Body of a hand-cranked drill-grinding head; 500 yearly. Datum: spindle and tilt axes cross at x = 0; x runs rearward.

- Spindle 44.97 mm, turning at 30 rpm and sliding. Jaw tips at x = -165 may rock 0.06 mm. Thrust 100 N.
- Column: tilt face 37 mm sideways, bore 30 × 21, M12 stud reaching that face. Pointer on top, curved to 66 mm, two 2 mm rivets 12.6 mm apart, 5 mm from the face.
- Cam ahead of x = -35.5. Its bracket fits 35 mm below: M5 screws at x = -26 and -13, 3 mm dowels at -19.5, ±11.
- M6 cam screw 33.5 mm up, ending at x = -5; two finger nuts 14 × 10.5 push it both ways.
- Plunger 6 mm, 34 mm up, spring seat x = 13; its 3 mm lever draws from x = 48 to 38 and parks sideways.
- Thrust ring 56.8 mm at x = 61, 86 N.
- Drum stops against x = 67.5.
- M5 lock knob, x = 45, operator's side.
- Front felt wiper 49.5 × 3; oiler 8 × 10. Abrasive dust.

One bore must let the spindle both turn and slide. At 30 rpm a 45 mm journal runs at π × 0.045 × 0.5 = 0.07 m/s, so oiled cast iron serves as the bearing. The bore is honed to 0.03 mm of play. Over its 95 mm, jaw tips 130 mm ahead of it rock 0.015 + 0.03 × 130 / 95 = 0.056 mm.

The body is sand cast. Its sides bulge from 28 mm off centre at the bottom to 35 mm at axis height, which gives draft from a flat parting there.

A raised rail on top holds the nuts and the plunger. The nut pocket is 21.5 mm long for 21 mm of nuts, so they jam against opposite walls. It is 28 mm wide for fingers, and 3 mm of iron remains over the bore, but only √(0.5² + 0.75²) = 0.9 mm between the front edge of the pocket's floor and the felt groove. An L-shaped slot, 4 mm wide, stops the plunger's lever at both ends and parks it.

The oiler feeds the middle of the bore. A groove at the front holds the felt, and a 57 mm counterbore at the rear seats the thrust ring. The M12 thread starts in the tilt spigot and ends short of the bore.

The model, in build123d:

```python
"""Housing."""

from math import cos, degrees, radians, sin
from build123d import *

OFFSET = 37  # the tilt face lies this far to the side of the spindle axis, along +y
PITCHES = {3: 0.5, 4: 0.7, 5: 0.8, 6: 1, 8: 1.25, 10: 1.5, 12: 1.75}
PLAY = 0.05
FINE = 0.03
LEAD_IN = 0.6
SPIGOT_D = 30
TILT_SPIGOT_L = 20
TILT_RING = (66, 56, 9.5)
RIVET_PITCH = 12.6
RIVET_HOLE = 1.9
RIVET_L = 5
RIVET_Z = 5
BOSS_D = TILT_RING[0]
FRONT, REAR, TOP, BOTTOM, HALF_W = -34.5, 67.5, 40, -35, 35
SHOULDER, RAIL_FOOT, RAIL_W = (28, 34.5), (20, 37), 36
BORE_D, SPRING_BORE, SPRING_SEAT = 45, 57, 61  # spring room
FELT_D = 49.5
FELT_T = 3
FELT_X = FRONT + 1.5
POCKET_X, POCKET_W, POCKET_R, POCKET_FLOOR = (-29.5, -8), 28, 4, 25.5
STUD_Z, STUD_HOLE, STUD_NOTCH_END = 33.5, 6.5, -3.5
PLUNGER_Z, PLUNGER_D, PLUNGER_SEAT = 34, 6, 13  # the spring's seat
SLOT_W, LEVER_X, STROKE, PARK_Y = 4, 48, 10, -7.5
SLOT_X = (LEVER_X - STROKE + 0.5, LEVER_X - 0.5)  # the lever's stem meets the slot's ends
OILER_AT, OILER, OIL_HOLE = (13, 10), (8, 10), 3  # depth and oil way
LOCK_X = 45
TILT_THREAD, BRACKET_THREAD = 24, 8.3
DOWEL_D = 3
BRACKET_SCREWS = (-26, -13)
BRACKET_DOWELS, DOWEL_L = [(sum(BRACKET_SCREWS) / 2, y) for y in (-11, 11)], 10  # they square the hinge to the spindle
UP = (Align.CENTER, Align.CENTER, Align.MIN)


def polar(r, angle, *z):
    return (r * cos(radians(angle)), r * sin(radians(angle)), *z)


def rod(d, z0, z1, mode=Mode.ADD):
    with Locations((0, 0, min(z0, z1))):
        Cylinder(d / 2, abs(z1 - z0), align=UP, mode=mode)


def bore(d, z0, z1):
    rod(d, z0, z1, Mode.SUBTRACT)


def core(m):
    """Tap drill of a metric coarse thread."""
    return round(m - PITCHES[m] + 0.01, 1)


def tapped(m, depth):
    """A blind tapped hole under each current place, drilled two pitches deeper."""
    bore(m, 0, -depth)
    bore(core(m), 0, -depth - 2 * PITCHES[m])


def reamed(d, depth):
    """A blind reamed hole under each current place, drilled a little deeper."""
    bore(d, 0, -depth)
    bore(d - 0.2, 0, -depth - 1)


def mouth(d, z, way):
    """The lead-in of a bore that runs this way along z from each current place."""
    with Locations(facing((0, 0, z), (0, 0, way))):
        Cone(d / 2 + LEAD_IN, d / 2, LEAD_IN, align=UP, mode=Mode.SUBTRACT)


def facing(point, way):
    return Location(Plane(point, z_dir=way))


def radial(r, angle, z):
    return facing(polar(r, angle, z), polar(1, angle, 0))


def rivet_places(d):
    """The two rivets of a pointer on a round face about z: the pointer looks along +x, its nose at z = 0."""
    return [radial(d / 2, side * degrees(RIVET_PITCH / d), RIVET_Z) for side in (-1, 1)]


TILT_POINTER = Location(Plane((0, OFFSET, 0), x_dir=(0, 0, 1), z_dir=(0, -1, 0)))  # on the housing's boss


def housing_section():
    """Barrelled sides and a raised top rail."""
    with BuildSketch(Plane.YZ) as section:
        with BuildLine():
            side = ThreePointArc((SHOULDER[0], BOTTOM), (HALF_W, 0), SHOULDER)
            Polyline(side @ 1, RAIL_FOOT, (RAIL_W / 2, TOP), (0, TOP))
            Line((0, BOTTOM), side @ 0)
            mirror(about=Plane.YZ)
        make_face()
        fillet(section.vertices().filter_by(lambda v: v.Y > 0 and abs(v.X) > 1), 1.5)
    return section.sketch


TILT_FACE = facing((0, OFFSET, 0), (0, 1, 0))  # on the housing

pocket_l, pocket_x = POCKET_X[1] - POCKET_X[0], sum(POCKET_X) / 2
with BuildPart() as housing:
    extrude(Pos(FRONT, 0) * housing_section(), amount=REAR - FRONT, dir=(1, 0, 0))
    with Locations(TILT_FACE):
        rod(BOSS_D, -OFFSET, 0)
        rod(SPIGOT_D - PLAY, 0, TILT_SPIGOT_L)
    chamfer(housing.faces().sort_by(Axis.Y)[-1].edges(), LEAD_IN)
    with Locations(TILT_FACE * Pos(0, 0, TILT_SPIGOT_L)):
        tapped(12, TILT_THREAD)
    with Locations(Plane.YZ):
        bore(BORE_D, FRONT, REAR)
        bore(SPRING_BORE, SPRING_SEAT, REAR)
        bore(FELT_D, FELT_X, FELT_X + FELT_T)
        mouth(BORE_D, FRONT, 1)
        mouth(BORE_D, SPRING_SEAT, -1)
    with Locations(Plane.YZ * Pos(0, PLUNGER_Z, REAR)):
        reamed(PLUNGER_D, REAR - PLUNGER_SEAT - 1)
    with Locations(Plane.YZ * Pos(0, STUD_Z)):
        bore(STUD_HOLE, FRONT, pocket_x)
    with BuildSketch(Plane.XY.offset(TOP)):  # pocket for the adjusting nuts
        with Locations((pocket_x, 0)):
            RectangleRounded(pocket_l, POCKET_W, POCKET_R)
    extrude(amount=POCKET_FLOOR - TOP, mode=Mode.SUBTRACT)
    with BuildSketch(Plane.XY.offset(TOP)):
        SlotCenterPoint((POCKET_X[1] - 2, 0), (STUD_NOTCH_END - STUD_HOLE / 2, 0), STUD_HOLE)
    extrude(amount=STUD_Z - STUD_HOLE / 2 - TOP, mode=Mode.SUBTRACT)
    with BuildSketch(Plane.XY.offset(TOP)):  # L-slot for the plunger's lever
        SlotCenterPoint((sum(SLOT_X) / 2, 0), (SLOT_X[1], 0), SLOT_W)
        SlotCenterPoint((SLOT_X[0], PARK_Y / 2), (SLOT_X[0], 0), SLOT_W)
    extrude(amount=PLUNGER_Z - TOP, mode=Mode.SUBTRACT)
    with Locations((*OILER_AT, TOP)):
        reamed(*OILER)
        bore(OIL_HOLE, 0, -TOP)
    with Locations(facing((LOCK_X, -HALF_W, 0), (0, -1, 0))):
        bore(5, 0, -HALF_W)  # M5
    with Locations(*[facing((x, 0, BOTTOM), (0, 0, -1)) for x in BRACKET_SCREWS]):
        tapped(5, BRACKET_THREAD)
    with Locations(*[facing((x, y, BOTTOM), (0, 0, -1)) for x, y in BRACKET_DOWELS]):
        reamed(DOWEL_D + FINE, DOWEL_L / 2 + 0.5)
    with Locations(*[TILT_POINTER * place for place in rivet_places(BOSS_D)]):
        bore(RIVET_HOLE, 1, -RIVET_L)

result = housing.part
```
